- Holds a rear mudguard to the side of a tricycle's body; two clips carry each guard.
- Datum: the body panel's outer face, and the underside of the guard's crown where the clip sits.
- The panel is 0.6 mm steel, and its edges cross the clips aslant. At the front clip it ends 50 mm below the crown on the clip's middle line: it backs only the rear 15 mm of the clip's width there, and the rear 23 mm at the first bend. At the rear clip it starts 30 mm below the crown on that line, and misses only the corner of the clip's foot that is nearest the crown and the rear.
- The guard's middle plane is 49.4 mm out from the panel. Two M5 screws go through its crown there, 18 mm apart along the guard.
- The guard's near edge hangs 9 mm from the panel, down to 23 mm below the crown. The clip must pass beneath it.
- The tyre's tread is 46 mm below the crown at the middle plane.
- Load: guard, flap and reflector weigh 0.5 kg. Shaken at ten times their weight, they put 25 N on each clip.
- 40,000 a year.

The guard's own edge is in the way, so the clip cannot run straight across. It starts flat on the panel, turns out 28 mm below the crown, passes under the edge with about 4 mm to spare, then climbs at a slant to lie flat under the crown.

One strip of S355 steel, 30 × 2 mm, makes the whole path. At 25 N the bending at the panel is 25 × 49.4 = 1.2 N·m, or 62 MPa in 20 mm³, which leaves plenty for years of shaking.

The width serves both ends: it holds two 5.5 mm holes 18 mm apart, so that the guard cannot swivel, and at the rear clip it spreads the spot welds over the thin panel. At the front clip the spots must keep to the rear half of the foot, where there is panel behind them. At 40,000 a year the clip is pierced, blanked and bent on a multi-slide. All bends share one radius. It is powder coated with the body.

CAD program (OpenSCAD, mm):

```openscad
// Mudguard clip. From the side panel, under the mudguard's skirt and up to its crown.

$fn = 96;
eps = 0.01;

SIDES = [-1, 1]; // the two screws, one each way along the guard
HALF_TRACK = 315;
BODY_Y = 265;
PANEL_T = 0.6;
CLIP_SCREW = 9;

CLIP_REACH = HALF_TRACK - BODY_Y - PANEL_T;
points = [[1, -50], [1, -28], [24, -28], [38, -1], [CLIP_REACH + 10, -1]]; // x, z
radius = 3; // of the bends, at mid-thickness
thickness = 2;
width = 30;
corner = 3;
hole_d = 5.5;

last = len(points) - 1;
bend_steps = $fn / 4;

// Direction of the leg that starts at point i, and the normal to its left
function heading(i) =
    let (v = points[i + 1] - points[i]) atan2(v[1], v[0]);
function normal(a) = [-sin(a), cos(a)];

// Arc of the bend at point i, d to the left of the path
function bend(i, d) =
    let (
        a = heading(i - 1),
        turn = heading(i) - a,
        r = sign(turn) * radius,
        centre = points[i] + r / cos(turn / 2) * normal(a + turn / 2)
    )
    [for (k = [0 : bend_steps]) centre + (d - r) * normal(a + turn * k / bend_steps)];

// One face of the strip, d to the left of the path
function face(d) = concat(
    [points[0] + d * normal(heading(0))],
    [for (i = [1 : last - 1]) each bend(i, d)],
    [points[last] + d * normal(heading(last - 1))]
);

function reversed(list) = [for (i = [len(list) - 1 : -1 : 0]) list[i]];

module strip() {
    rotate([90, 0, 0])
        linear_extrude(width, center = true)
            polygon(concat(face(thickness / 2), reversed(face(-thickness / 2))));
}

// Waste outside the two rounded corners of a strip that ends at x = 0
module corner_waste() {
    linear_extrude(thickness + 2 * eps)
        for (s = SIDES)
            mirror([0, 1 - s, 0])
                translate([-corner, width / 2 - corner])
                    difference() {
                        square(corner + eps);
                        circle(corner);
                    }
}

difference() {
    strip();

    // Lower end, on the side panel
    translate([points[0][0] - thickness / 2 - eps, 0, points[0][1]])
        rotate([0, 90, 0])
            corner_waste();

    // Upper end, under the crown
    translate([points[last][0], 0, points[last][1] - thickness / 2 - eps])
        corner_waste();

    for (s = SIDES)
        translate([CLIP_REACH, s * CLIP_SCREW, -thickness - eps])
            cylinder(d = hole_d, h = thickness + 2 * eps);
}
```
